Background: a kiosk's torso is two thin ABS shells, front and rear, that meet in a seam down each side. Near the bottom of each seam this part ties them together from inside.

Datum: the seam's outer edge, 168 mm from the kiosk's vertical axis.

- The shells are 3.3 mm thick. Their outline curves inward by about 5 mm at 36 mm to the front, and by about 4 mm at 30 mm to the rear. The seam leans outward by about 9° toward the top.
- The rear shell comes off for service, by an M4 screw 18 mm behind the seam. Nothing may show on the front shell.
- A fixed column of 140 mm radius passes inside; leave 2 mm to it.
- Cables run down the shells 48 mm to each side of the seam.
- Load: 110 N, pulling the shells apart.
- One on each side of the kiosk; 200 a year.

One shell must show no fixing and the other must come off. So the block is bonded to the front shell and reaches behind the rear one, which is screwed to it. ABS bonds well to the ABS shell.

It runs from 36 mm in front of the seam to 30 mm behind it, inside the cables. The front part gives 36 x 20 = 720 mm² of bond, so 110 N is 0.15 MPa.

The outer face follows both shells. The back is flat, 19.3 mm inside the seam's edge. That leaves about 7 mm to the column at the block's lower end, where the lean brings it closest, and still gives nearly 16 mm of depth at the seam for a brass M4 insert in a 5 mm hole.

The section is the same over its 20 mm height, so one piece, turned over, fits either side. It is printed lying on its flat back, nearly solid so that the insert holds.

CAD program (OpenSCAD, mm):

```openscad
// Skirt block.

$fn = 96;

FRONT = -1;  // the way along y that each half faces
REAR = 1;
BOND = 0.15;  // adhesive between a formed skin and what is bonded to it

// level, half width, then depth and fullness of the front and of the rear
TORSO = [
    [700, 141, 146, 2.0, 146, 2.0],
    [767, 152, 151, 2.0, 151, 2.0],
    [880, 171, 156, 2.15, 157, 2.25],
    [980, 186, 159, 2.3, 170, 2.6]
];
WALL = 3.3;
DRAFT = 3;
SKIRT_Z = 860;
SKIRT_SCREW_Y = 18;
SEAM_BLOCK_W = 20;
SEAM_BLOCK_T = 16;

front = -36;
rear = 30;
depth = -WALL - SEAM_BLOCK_T;
hole_r = 2.5;
hole_depth = 20;
step_y = 2;  // spacing of the points along the curved face

function unit(v) = v / norm(v);

// The sizes at a level between the two middle rows, on a fair curve through the rows.
function between(rows, level) =
    let (a = rows[0], b = rows[1], c = rows[2], d = rows[3],
         step = c[0] - b[0],
         t = (level - b[0]) / step)
    b + t * t * (3 - 2 * t) * (c - b)
      + step * t * (1 - t) * ((1 - t) * (c - a) / (c[0] - a[0]) - t * (d - b) / (d[0] - b[0]));

// Positive outside the skin: the torso's sections, with draft from the seam.
function clear_of_skin(p, side) =
    let (out = side * p.y,
         lean = out * tan(DRAFT),
         row = between(TORSO, p.z),
         wide = row[1],
         deep = side == FRONT ? row[2] : row[4],
         n = side == FRONT ? row[3] : row[5])
    pow(pow(abs(p.x / (wide - lean)), n) + pow(max(out, 0) / deep, n), 1 / n) - 1;

function outward(p, side) = [
    for (d = [[0.5, 0, 0], [0, 0.5, 0], [0, 0, 0.5]])
        clear_of_skin(p + d, side) - clear_of_skin(p - d, side)
];

// Where a line from inside meets the skin, or a face that lies so far under it.
function on_skin(start, way, side, under = 0, near = 0, far = 230, left = 20) =
    let (middle = (near + far) / 2,
         point = start + way * middle)
    left == 1 ? point :
    clear_of_skin(point, side) < -under * norm(outward(point, side))
        ? on_skin(start, way, side, under, middle, far, left - 1)
        : on_skin(start, way, side, under, near, middle, left - 1);

// A plane through the seam, square to it, with x outward and y toward the back.
seam = on_skin([0, 0, SKIRT_Z], [1, 0, 0], FRONT);
normal = outward(seam, FRONT);
x_dir = unit([normal.x, 0, normal.z]);
y_dir = [0, 1, 0];
z_dir = cross(x_dir, y_dir);

function to_local(v) = [v * x_dir, v * y_dir, v * z_dir];

function across_seam(y, under = 0, up = 0) =
    on_skin(seam - 60 * x_dir + y * y_dir + up * z_dir, x_dir, y < 0 ? FRONT : REAR, under);

function top(y) = min([
    for (k = [-1, 0, 1])
        to_local(across_seam(y, WALL + BOND, k * SEAM_BLOCK_W / 2) - seam).x
]);

skirt_screw = across_seam(SKIRT_SCREW_Y);
screw_dir = unit(outward(skirt_screw, REAR));
skirt_insert = skirt_screw - (WALL + 0.6) * screw_dir;

module along(direction) {
    rotate([0, acos(direction.z), atan2(direction.y, direction.x)])
        children();
}

difference() {
    linear_extrude(height = SEAM_BLOCK_W, center = true)
        polygon(concat(
            [for (y = [front : step_y : rear]) [top(y), y]],
            [[depth, rear], [depth, front]]
        ));

    translate(to_local(skirt_insert - seam))
        along(to_local(screw_dir))
            cylinder(r = hole_r, h = 2 * hole_depth, center = true);
}
```
